On a robot's wrist a lever stands up and leans forward by 20°, and a levelling rod pulls or pushes its top pin with up to 12 kN. The lever has two cheeks, 104 mm wide and 50.8 mm apart. One stands on the top edge of the wrist's side plate; the other hangs free beyond that plate's outer face and has nothing under it. Design the piece between the cheeks that ties them together and brings the outer one's load into the side plate. Along the lever from the pin, the rod's eye needs the first 55 mm free; the side plate's face begins at 184 mm and ends beyond 300 mm. The parts are welded. We build 120 wrists a year.

The outer cheek can reach the wrist only through this piece, so it has to fill the gap, stay stiff and overlap the side plate. A length of S235 rectangular tube does all three: 101.6 by 50.8 with a 3.2 mm wall, sawn square at both ends.

The 50.8 mm side fits the gap between the cheeks exactly. The 101.6 mm side lies along the rod's pull and leaves 1.2 mm of each cheek's edge for the weld.

It starts 82 mm from the pin, 27 mm clear of the eye's room, and ends at 261 mm. The last 77 mm lie against the side plate's face and are welded to it. Where that overlap begins, the bending is 12 kN × 184 mm = 2.2 kN m. If the tube carried it alone, it would see 2.2 kN m / 23.1 cm³ = 96 MPa, well within S235, and the cheek that stands on the side plate takes a share.

The model, in CadQuery:

```python
"""Lever tube."""

import math
import cadquery as cq

FRONT_PIN = (320, 245)
LEVER_LEAN = 20
LEVER_TUBE, LEVER_TUBE_GAP = (101.6, 50.8, 3.175), 82


def rounded(width, height, radius):
    return cq.Sketch().rect(width, height).vertices().fillet(radius).reset()


def box_tube(section, start, end):
    """A length of rectangular tube along x: its depth along y, its width along z."""
    depth, width, wall = section
    plane = cq.Workplane("YZ", origin=(start, 0, 0))
    outside = plane.placeSketch(rounded(depth, width, 2 * wall)).extrude(end - start)
    inside = plane.placeSketch(rounded(depth - 2 * wall, width - 2 * wall, wall)).extrude(end - start)
    return outside.cut(inside)


LEVER_TUBE_END = FRONT_PIN[1] / math.cos(math.radians(LEVER_LEAN))

result = box_tube(LEVER_TUBE, LEVER_TUBE_GAP, LEVER_TUBE_END)
```
